This part closes the rear of a small wooden drawer and also takes its two end stops. Take its inner face and lower edge as datums.

- The drawer's sides are 230 mm apart and 120 mm high. Each has an upright housing 5.2 mm wide and 5 mm deep, which begins at the inner face and runs back.
- The drawer bottom is a plain rectangle with a 5 mm tongue all round. It enters this part and the sides by 4.5 mm, centred 12 mm up.
- Shut, the drawer meets a fixed rail 18 mm behind the inner face.
- Pulled out, it is caught by an 8 mm peg that hangs 8.5 mm below the top edge, at mid-width, on the inner face.
- The compartment is 122.5 mm high.
- Quantity: 240 a year.

The two stops settle the thickness. At 18 mm the back meets the fixed rail together with the ends of the sides, and there is solid wood behind the spot where the peg strikes. Spruce suits a part that is never seen from the front.

The board is 239 mm wide over its tongues and 120 mm high. At each end a tongue, 5 mm thick and 4.5 mm long, is left flush with the inner face by routing away the rest. It leaves 0.5 mm for glue in the housing.

The groove for the bottom is 5.2 mm wide and 5 mm deep and runs from end to end. That depth cuts right through both tongues at this height. It has to, because the bottom's square corners pass there into the sides.

CAD program (CadQuery, mm):

```python
"""Drawer back. It lies with its inner face up, at z = 0. The origin is at the middle of that face, so the lower edge is at y = -60."""

import cadquery as cq

FIT = 0.2
TONGUE = 5
EASE = 0.5
DRAWER_W = 254
DRAWER_H = 120
DRAWER_SIDE = 12
DRAWER_END = 18
DRAWER_GROOVE_Z = 12
DRAWER_HOUSING = 5
DRAWER_IN_W = DRAWER_W - 2 * DRAWER_SIDE

DRAWER_TUCK = 2 * (DRAWER_HOUSING - EASE)

board = cq.Workplane("XY").rect(DRAWER_IN_W, DRAWER_H).extrude(-DRAWER_END)
tongues = cq.Workplane("XY").rect(DRAWER_IN_W + DRAWER_TUCK, DRAWER_H).extrude(-TONGUE)
bottom_groove = (
    cq.Workplane("XY")
    .center(0, DRAWER_GROOVE_Z - DRAWER_H / 2)
    .rect(DRAWER_W, TONGUE + FIT)
    .extrude(-DRAWER_HOUSING)
)

result = board.union(tongues).cut(bottom_groove)
```
